Two identical catches hang face to face on one 2.5 mm pin under a sprung plunger, mirrored fore and aft. Once a turn a crank pin must pull the plunger down about 8 mm by one of them and let it go. On its way up it must push the other aside without lifting anything. When the crank reverses, they swap jobs.

Datum: the pivot, with the plunger up. The crank pin is 4 mm wire on a 6 mm radius, about a centre 20.5 mm below. The plunger's flat underside is 2.8 mm above the pivot and can serve as a stop. The fork that holds both catches is 6.6 mm wide inside; each cheek has a round nest, 4.9 mm across and 0.8 mm deep, about the pin, and a groove of the same depth that leads a hub up to it from the cheek's lower edge.

The springs push the plunger up, with 4.1 N when it is fully drawn down. There is no grease and no room for return springs. Make 60,000 a year.

The hook's face lies 19.5 mm below the pivot and its tip 3 mm from the centreline. The crank pin lands on it 3 mm above the crank's centre and slips off about 5.2 mm below, which gives the 8 mm stroke.

Between pivot and hook the pawl is bowed, with a 9.5 mm inside radius, to clear the pin's 8 mm sweep. The hook's load tries to swing the pawl inward; a heel on the other side of the pivot bears on the plunger's underside and prevents it. A ramp under the hook lets the rising pin push the pawl outward, up to 35°. It then falls back by its own weight.

It is moulded in acetal to slide dry on steel. At 3 mm thick, two fit the fork side by side. A 4.6 mm hub, 0.8 mm high, sits in the cheek's nest and lines the hole up for the pin.

CAD program (CadQuery, mm):

```python
"""Escapement pawl. It lies flat in xy, with the pivot at the origin, halfway through the plate; up is +y."""

import math
import cadquery as cq

ROOT_R = 0.8  # inside corners of the mouldings
PIN_D, PIN_PLAY = 2.5, 0.2
PAWL_T = 3
PAWL_EYE_R = 2.5
PAWL_SWING = 35
PAWL_HUB_D, PAWL_HUB_H = 4.6, 0.8  # nests in the fork, in line with the pin's holes
HEEL_L, HEEL_RISE = 5.5, 2.8  # the heel bears on the plunger's flange
BOW_DROP = 12  # the pawl is bowed round the crank's circle
PALLET_DROP, PALLET_TIP, PALLET_LAND, PALLET_DEPTH = 19.5, 3, 0.8, 4.6


def tan(degrees):
    return math.tan(math.radians(degrees))


def polar(radius, degrees):
    return cq.Vector(radius * math.cos(math.radians(degrees)), radius * math.sin(math.radians(degrees)))


def corner(point):
    """Selects the upright edge of the plate at the given point of its outline."""
    return cq.selectors.NearestToPointSelector((*point, 0))


bow = cq.Vector(0, -BOW_DROP)
inner_r = BOW_DROP - PAWL_EYE_R
outer_r = HEEL_RISE + BOW_DROP * math.cos(math.radians(PAWL_SWING))
heel = [(-HEEL_L, HEEL_RISE / 2), (-HEEL_L, HEEL_RISE), (1.5 - HEEL_L, HEEL_RISE)]  # meets the flange when the pawl hangs
shoulder = bow + polar(outer_r, 90 - PAWL_SWING)  # meets it when the pawl is swung out
under_eye = polar(PAWL_EYE_R, 225)
tip, crook = (PALLET_TIP, -PALLET_DROP), (inner_r, -PALLET_DROP)
ramp = (PALLET_TIP + PALLET_DEPTH - PALLET_LAND, -PALLET_DROP - PALLET_DEPTH)
chin = (outer_r, ramp[1])

pawl = (
    cq.Workplane("XY")
    .polyline([under_eye, *heel, (PAWL_EYE_R * tan(PAWL_SWING / 2), PAWL_EYE_R), shoulder])
    .threePointArc(bow + polar(outer_r, (90 - PAWL_SWING) / 2), (outer_r, -BOW_DROP))
    .polyline(
        [chin, ramp, (PALLET_TIP, -PALLET_DROP - PALLET_LAND), tip, crook, (inner_r, -BOW_DROP)],
        includeCurrent=True,
    )
    .threePointArc(bow + polar(inner_r, 45), (0, -PAWL_EYE_R))
    .threePointArc(polar(PAWL_EYE_R, 247.5), under_eye)
    .close()
    .extrude(PAWL_T / 2, both=True)
)
pawl = pawl.edges(corner(chin)).fillet(3)
pawl = pawl.edges(corner(crook) + corner(ramp)).fillet(ROOT_R)
pawl = pawl.edges(corner(tip)).fillet(0.3)

hub = cq.Workplane("XY", origin=(0, 0, PAWL_T / 2)).circle(PAWL_HUB_D / 2).extrude(PAWL_HUB_H)
pawl = (
    pawl.union(hub)
    .faces(">Z")
    .workplane(origin=(0, 0, 0))
    .hole(PIN_D + PIN_PLAY)
    .edges("%CIRCLE")
    .filter(lambda edge: abs(2 * edge.radius() - (PIN_D + PIN_PLAY)) < 0.02)
    .chamfer(0.3)
)

result = pawl
```
